- Cover of a fast-moving two-nozzle print head. It holds the cooling fan and guides its air.
- Datum: axis of the head's cross rod; x right seen from behind, y forward, z up.
- Carriage inside: x ±29, y -11 to 44, top at z = 59, taking 2.9 screws at (±25.5, 37). Above z = 16 it is only two cheeks, 22.5 to 29 from the middle; above z = 21.5 their backs slope forward, to y = 11 at the top.
- Through the roof: two 15 mm tube holders at (±11, 37), a strain relief for a 10 mm hole in 2 mm at (0, 16.5), and an M4 adjusting screw at (15, 14.5).
- Rear fan: 30 square, 10 thick, holes 24 apart, 2.2 screws. Its air must not escape downward behind the carriage, toward the hot blocks.
- A side duct hangs by a 2.9 screw at x = -35, y 12, z 21.
- The leads of the rear fan and of the duct's fan come in through 3.2 mm holes: the first above its fan, the second at y 12, z 44, where the carriage's left cheek has the same hole.
- Room: x up to 37; y -30 to 54 between z 28 and 34, fan included.
- Heater blocks at 315 °C end at z = -19.
- 300 a year.

Every gram here is thrown about with the head, so the housing is a thin shell: 2 mm walls, 70 mm wide, from z = 5 to 61. It ends 24 mm above the heater blocks. I print it in ASA, which stands warmth somewhat better than ABS. It is printed on its roof, so the open side points up and the cavity needs no support.

The rear wall leans forward by 30 degrees, which keeps the fan inside the rear limit. That wall is nearly 5 mm thick, so the fan's screws have something to bite. A wedge across the inside, 58 mm wide, closes the gap straight behind the carriage. Alone it does not keep the air off the hot blocks: above a plain wedge, air passes behind each cheek, through about 35 mm², and down the 4 mm gap between carriage and side wall. So a web at each end, 23 to 29 mm from the middle, fills the corner between wedge and rear wall up to z = 22, with its front at y = -11.2 like the wedge's. Behind each cheek that leaves a slit up to the roof, above the web about 1 mm wide, but only 0.2 to 0.5 mm at the cheek's outer edge: the play with which the housing goes on.

The roof rests on the carriage and takes two screws. Its holes leave 0.3 mm round the tube holders. A rib inside the left wall backs the duct's screw. The upright corners are rounded by 10 mm.

The part in FreeCAD (millimetres):

```python
"""Head housing."""

import math
import FreeCAD as App
import Part
from FreeCAD import Vector

SHROUD_HALF, SHROUD_Y, SHROUD_Z, SHROUD_LEAN, SHROUD_T = 35, (-27, 47), (5, 61), 30, 2
NOZZLE_X = 11
NOZZLE_Y = 37
TRIM_AT = (15, 14.5)
SHROUD_SCREW = (25.5, 37)
DUCT_SCREW = (12, 21)
HARNESS_AT = (0, 16.5)
RELIEF_HOLE = 10
LEAD_HOLE = 3.2
REAR_FAN_LEAD = 19.5
SIDE_FAN_LEAD = (12, 44)
FAN = 30
FAN_HOLE = 12
FAN_UP = 28
ADAPTER_D = 15
M4_CLEAR = 4.5
PILOT = {2.2: 1.7, 2.9: 2.3, 3.5: 2.8}  # for thread-forming screws
CLEAR = {2.2: 2.4, 2.9: 3.2, 3.5: 3.8}
X = Vector(1, 0, 0)
Z = Vector(0, 0, 1)
SIDES = (-1, 1)


def block(xs, ys, zs):
    low, high = zip(*(sorted(pair) for pair in (xs, ys, zs)))
    return Part.makeBox(*(b - a for a, b in zip(low, high)), Vector(*low))


def post(d, at, way, length):
    return Part.makeCylinder(d / 2, length, Vector(*at), way)


def prism(points, x, length):
    """Outline of (y, z) points at x, extruded along x."""
    corner_points = [Vector(x, y, z) for y, z in points]
    face = Part.Face(Part.makePolygon(corner_points + corner_points[:1]))
    return face.extrude(X * length)


def about(middle, half):
    return (middle - half, middle + half)


def corners(middle, du, dv):
    return [(middle[0] + a * du, middle[1] + b * dv) for a in SIDES for b in SIDES]


def polar(r, degrees):
    return (r * math.cos(math.radians(degrees)), r * math.sin(math.radians(degrees)))


CHEEK_X = 29
LEAN = polar(1, SHROUD_LEAN)
REAR_FAN_AT = Vector(0, SHROUD_Y[0] + FAN_UP * LEAN[1], SHROUD_Z[0] + FAN_UP * LEAN[0])
REAR_FAN_UP = Vector(0, LEAN[1], LEAN[0])
REAR_FAN_IN = Vector(0, LEAN[0], -LEAN[1])


def on_rear_fan_face(u, v):
    return REAR_FAN_AT + X * u + REAR_FAN_UP * v


def fan_seat(depth):
    holes = [post(FAN - 3, REAR_FAN_AT, REAR_FAN_IN, depth)]
    for u, v in corners((0, 0), FAN_HOLE, FAN_HOLE):
        holes.append(post(PILOT[2.2], on_rear_fan_face(u, v), REAR_FAN_IN, depth))
    return holes


def shroud_body(half, rear, front, low, high, radius):
    slope = math.tan(math.radians(SHROUD_LEAN))
    body = prism([(rear + (low - SHROUD_Z[0]) * slope, low), (front, low), (front, high), (rear + (high - SHROUD_Z[0]) * slope, high)], -half, 2 * half)
    rising = [e for e in body.Edges if abs(e.Vertexes[0].Z - e.Vertexes[-1].Z) > 1]
    return body.makeFillet(radius, rising)


housing = shroud_body(SHROUD_HALF, *SHROUD_Y, *SHROUD_Z, 10)
top_edges = [e for e in housing.Edges if all(abs(v.Z - SHROUD_Z[1]) < 1e-4 for v in e.Vertexes)]
housing = housing.makeChamfer(1.2, top_edges)
housing = housing.cut(shroud_body(SHROUD_HALF - SHROUD_T, SHROUD_Y[0] + 5.5, SHROUD_Y[1] - SHROUD_T, SHROUD_Z[0] - 1, SHROUD_Z[1] - SHROUD_T, 7))

added = [block((1 - SHROUD_HALF, -CHEEK_X - 0.2), about(DUCT_SCREW[0], 3.5), (DUCT_SCREW[1] - 5, SHROUD_Z[1] - 1.5))]
# shuts the air's way down straight behind the carriage
added.append(prism([(-23, SHROUD_Z[0]), (-11.2, SHROUD_Z[0]), (-11.2, 8.2), (-17.5, 14.5)], -CHEEK_X, 2 * CHEEK_X))
for side in SIDES:
    # web: shuts its way behind the cheek to the gap at the side
    added.append(prism([(-23, SHROUD_Z[0]), (-11.2, SHROUD_Z[0]), (-11.2, 22), (-13, 22)], side * CHEEK_X, -side * 6))
housing = housing.multiFuse(added).removeSplitter()

holes = [post(PILOT[2.9], (-SHROUD_HALF, *DUCT_SCREW), X, 6)]
holes += fan_seat(5.5)
holes.append(post(LEAD_HOLE, on_rear_fan_face(0, REAR_FAN_LEAD), REAR_FAN_IN, 5.5))
holes.append(post(LEAD_HOLE, (-SHROUD_HALF, *SIDE_FAN_LEAD), X, SHROUD_HALF - CHEEK_X))
for d, at in [(ADAPTER_D + 0.6, (k * NOZZLE_X, NOZZLE_Y)) for k in SIDES] + [(CLEAR[2.9], (k * SHROUD_SCREW[0], SHROUD_SCREW[1])) for k in SIDES] + [(RELIEF_HOLE, HARNESS_AT), (M4_CLEAR, TRIM_AT)]:
    holes.append(post(d, (*at, SHROUD_Z[1]), -Z, SHROUD_T))
for hole in holes:
    housing = housing.cut(hole)

result = housing.removeSplitter()
Part.show(result)
```
